A lifting mast is built from two steel cheeks, 10 mm thick, 140 mm deep and 80 mm apart, which stand on a foot plate. A 10 mm web already ties their front edges up to 535 mm above the foot; now the rear edges must be tied, so that the cheeks resist a forward moment of 5 kN·m as one. The boom's pivot is 857 mm above the foot, midway between the edges, in a boss 56 mm in diameter. A 26 mm bundle of hoses and cables climbs the rear of the mast, then crosses forward beneath that boss. The bundle needs three fixing points for clips, whose screws sit 23 mm beside its centre.

The rear of the mast is its tension side. A flat bar of S355, 80 × 10 mm and welded between the cheeks, closes the section there. At the foot, 5 kN·m on a second moment of 1,135 cm⁴ gives 31 MPa at its outer face.

The web is 745 mm long. Its top is 84 mm below the boss, so the bundle can turn over its edge and pass forward into the boom.

Three M5 holes are tapped straight through the plate, 265, 465 and 665 mm above the foot. They lie 14 mm off the centreline, which brings the bundle to 9 mm on the other side and keeps clips and lines within the mast's width. Laser cutting, drilling and tapping are all it needs before welding.

CAD program (CadQuery, mm):

```python
"""Mast rear web. z = 0 is the floor, 355 mm below the top of the foot plate; x = 0 is the web's rear face."""

import cadquery as cq

PLATE = 10
M5 = 5
DECK_Z = 335
MAST_GAP = 80
MAST_FOOT_T = 20
MAST_Z = DECK_Z + MAST_FOOT_T
REAR_WEB_TOP = 1100
MAST_CLIPS_Z = (620, 820, 1020)

CLIP_X = 14

web = (
    cq.Workplane("YZ")
    .center(0, (MAST_Z + REAR_WEB_TOP) / 2)
    .rect(MAST_GAP, REAR_WEB_TOP - MAST_Z)
    .extrude(-PLATE)
)
holes = (
    cq.Workplane("YZ")
    .pushPoints([(CLIP_X, z) for z in MAST_CLIPS_Z])
    .circle(M5 / 2)
    .extrude(-PLATE)
)

result = web.cut(holes)
```
